One front corner of a cargo vehicle's tray needs a top that carries a camera mast and an emergency stop button, in rain and among branches; 100 are made a year. With x from the vehicle's centreline and y back from its front edge, it rests on a 45° wall from (400, 40) to (630, 270) and on a 25 mm rim along the tray's side from there back, x 605 to 630; the mast's foot covers x 482 to 618 and y 266 to 302 with a stay directly beneath from x 482 to 602, its camera lead comes down at (550, 280) through a grommet for a 12 mm hole, and the 22 mm button with its 68 mm collar sits at (505, 205). A hand or branch may push the mast's top, 305 mm up, with 200 N.

Wall, rim and stay carry this piece from below, so a flat plate will do. I laser cut it from 1.2 mm S235 and weld it on before painting. The mast's push passes through it into the stay, and doesn't have to be carried by the thin sheet alone. Only the mast's outer side stands beyond the stay, by 16 mm, and bears on plate and rim together.

The outer edges follow wall and rim. The plate runs back to y 365, where it has narrowed to the rim's 25 mm, so it laps the rim for 95 mm and gives the weld some length. The inner edge has a corner at (472, 312), 10 mm beyond the mast's foot both ways, which leaves room for a bead round it.

The button's hole is 22.5 mm, the standard panel size. The collar clears the line of the 45° wall by 8 mm and the mast by 27 mm. The lead's 12 mm hole lies inside the mast's foot.

The model, in build123d:

```python
"""Mast cap."""

from build123d import *

THIN = 1.2
SHEET = 1.5
HULL_W = 720
HULL_L = 1400
WALL_X = HULL_W / 2
TRAY_W = 1260
RIM_W = 25
TRAY_X = TRAY_W / 2
CORNER = TRAY_X - WALL_X  # each corner is cut off at 45 degrees
CHEEK_IN = 40
CAP_END = 365
CAP_KNEE = (425, 200)
LEAD_HOLE = 12
MAST_X = 550
MAST_Y = 1098
MAST_W = 136
MAST_HOLE_Y = 22
STOP_X = 505
STOP_Y = 1195
STOP_HOLE = 22.5


def outline(plane, *corners):
    with BuildSketch(plane) as shape:
        area = sum(a[0] * b[1] - a[1] * b[0] for a, b in zip(corners, corners[1:] + corners[:1]))
        Polygon(*(corners if area > 0 else corners[::-1]), align=None)
    return shape.sketch


def cap_plate(*inner):
    with BuildPart() as cap:
        extrude(outline(Plane.XY, (WALL_X + CHEEK_IN, CHEEK_IN), (TRAY_X, CORNER), (TRAY_X, CAP_END), (TRAY_X - RIM_W, CAP_END), *inner, CAP_KNEE), THIN / 2, both=True)
    return cap.part


y = HULL_L - MAST_Y - MAST_HOLE_Y
with BuildPart() as cap:
    add(cap_plate((MAST_X - MAST_W / 2 - 10, HULL_L - MAST_Y + 10)))
    with Locations((STOP_X, HULL_L - STOP_Y, SHEET)):
        Hole(STOP_HOLE / 2)
    with Locations((MAST_X, y, SHEET)):
        Hole(LEAD_HOLE / 2)

result = cap.part
```
